- Closes a toy's battery case for good, so that no child reaches the cell.
- Datum: middle of the case's front face, at the level of its rim; y aft, z up, mm.
- Case: PP, 32.2 x 30 outside with 1.3 corners, walls 0.75.
- A socket 6 wide stands in a gap of the front wall at x -4.3; its top is at z -1.35. The gap runs up to the rim and is at least 6.5 wide above the socket.
- A circuit board lies loose on ledges near x ±14.4, y 2. Its top is at z -4.85, and it must not lift when the connector is pushed or pulled.
- The cell's top is at z -0.7, with a soft cushion in between.
- The bay's roof is 0.95 above the rim.
- 100,000 a year.

The case is PP and must never open, so the lid is PP as well and is welded on by ultrasound. Glue holds badly on PP, and screws could be undone. If the plate met the rim flat on flat, nothing would start the melt, so the weld would be patchy and a child might prise the lid off. The plate's underside therefore has a ridge, 0.3 mm high, 0.35 mm wide at its root and 0.05 mm at its tip, along the middle of the case's wall and broken only at the socket's gap. It is drawn unmelted; in the weld it spreads over the 0.75 mm wall as a film of at most 0.08 mm.

A flat plate of 0.75 mm follows the case's outline and leaves 0.2 mm under the roof of the bay, or 0.12 mm where the weld's film lifts it. Its top edges are chamfered by 0.3 mm, so they don't catch on the way in.

A lip, 0.5 mm deep, fits inside the walls and centres the lid for the weld. It is interrupted at the socket. It is 30.5 x 28.3 mm outside, 0.1 mm smaller on each side than the case's opening of 30.7 x 28.5 mm, in which a lip of the same size would bind.

Above the socket a plain lid would leave a slot 1.35 mm high, and a pin pushed through it would meet the cell 9 mm behind. A tongue fills it in line with the front wall, 6.3 mm wide, 0.75 mm thick and 1.05 mm deep. It ends 0.3 mm above the socket, or 0.46 mm with the weld's film and the thinnest board, which is too little for a dressmaker's pin of 0.6 mm.

Two posts, 1.2 mm square, reach down over the ledges and end 0.25 mm above the board. The board is held between post and ledge without a screw, and the gap keeps the posts from holding the lid off its weld. A gap of 0.05 mm would be too small for that: the thickness of a 0.8 mm board alone varies by 0.08 mm either way. Under each post is a point 0.5 mm wide and 0.6 mm high, drawn uncrushed, which the welding press flattens against the board. It gives by 0.19 mm on the thinnest board with the full film in the weld, and by 0.43 mm on the thickest with none. That leaves at least 0.17 mm either way for errors in the moulded heights of post and ledge. The lid is parted at the underside of the plate, and everything draws straight.

The model, in CadQuery:

```python
"""Battery lid, drawn where it sits in the drone: the middle of the case's front face, at its rim, is at (0, -1, 14.05)."""

import cadquery as cq

WALL = 0.75
DRAFT = 1
LEAD_IN = 0.3
CASE_W, CASE_FRONT, CASE_REAR, CASE_Z, CASE_H, CASE_R = 32.2, -1, 29, 4.1, 10.7, 1.3
CASE_RIM, LIP_H = CASE_Z + CASE_H - WALL, 0.5
PROTECTION_SIZE = (30.2, 7, 0.8)
PROTECTION_Z = 8.4
PROTECTION_TOP = PROTECTION_Z + PROTECTION_SIZE[2]
LEDGE_W = 1
LEDGE_X = 14.4
LEDGE_Y = CASE_FRONT + 2
POWER_X = -4.3
SOCKET_SIZE = (6, 6, 3.5)
SOCKET_BREAK = SOCKET_SIZE[0] + 1.2  # where the lip and the ridge make way for the tongue
LIP_PLAY = 0.1
RIDGE_H, RIDGE_W, RIDGE_TIP = 0.3, 0.35, 0.05
TONGUE_W, TONGUE_GAP = 6.3, 0.3
POST_GAP, POINT_D, POINT_TIP, POINT_H = 0.25, 0.5, 0.1, 0.6  # the points are crushed against the board


def two(at, pitch, along_x=True):
    """Two places a pitch apart about a point."""
    return [(at[0] + k * pitch / 2, at[1]) if along_x else (at[0], at[1] + k * pitch / 2) for k in (-1, 1)]


def case_outline(inset=0):
    return (
        cq.Sketch()
        .rect(CASE_W - 2 * inset, CASE_REAR - CASE_FRONT - 2 * inset)
        .vertices()
        .fillet(max(CASE_R - inset, 0.3))
        .reset()
        .moved(cq.Location(cq.Vector(0, (CASE_FRONT + CASE_REAR) / 2, 0)))
    )


def weld_ridge():
    """Starts the melt along the middle of the case's wall. It is drawn unmelted, so it stands into the wall."""
    outer, inner = (
        cq.Workplane("XY")
        .placeSketch(
            case_outline((WALL + side * RIDGE_TIP) / 2).moved(cq.Location(cq.Vector(0, 0, CASE_RIM - RIDGE_H))),
            case_outline((WALL + side * RIDGE_W) / 2).moved(cq.Location(cq.Vector(0, 0, CASE_RIM))),
        )
        .loft(ruled=True)
        for side in (-1, 1)
    )
    gap = cq.Workplane("XY", origin=(POWER_X, CASE_FRONT, CASE_RIM)).box(SOCKET_BREAK, 2 * WALL, 1)
    return outer.cut(inner).cut(gap)


rim = cq.Workplane("XY", origin=(0, 0, CASE_RIM))

plate = rim.placeSketch(case_outline()).extrude(WALL).faces(">Z").edges().chamfer(LEAD_IN)

# the lip that locates it for the weld
lip = (
    rim.placeSketch(case_outline(WALL + LIP_PLAY))
    .extrude(-LIP_H)
    .cut(rim.placeSketch(case_outline(2 * WALL)).extrude(-LIP_H))
    .cut(rim.center(POWER_X, CASE_FRONT).rect(SOCKET_BREAK, SOCKET_SIZE[1]).extrude(-LIP_H))
)

# tongue that closes the front wall above the socket
tongue = (
    rim.center(POWER_X, CASE_FRONT + WALL / 2)
    .rect(TONGUE_W, WALL)
    .extrude(PROTECTION_TOP + SOCKET_SIZE[2] + TONGUE_GAP - CASE_RIM, taper=DRAFT)
)

# posts that hold the board on its ledges
posts = (
    rim.pushPoints(two((0, LEDGE_Y), 2 * LEDGE_X))
    .rect(LEDGE_W + 0.2, LEDGE_W + 0.2)
    .extrude(PROTECTION_TOP + POST_GAP - CASE_RIM, taper=DRAFT)
)

lid = plate.union(lip).union(weld_ridge()).union(tongue).union(posts)

for x, y in two((0, LEDGE_Y), 2 * LEDGE_X):  # their points, uncrushed
    point = cq.Solid.makeCone(
        POINT_TIP / 2, POINT_D / 2, POINT_H, cq.Vector(x, y, PROTECTION_TOP + POST_GAP - POINT_H)
    )
    lid = lid.union(cq.Workplane(obj=point))

result = lid
```
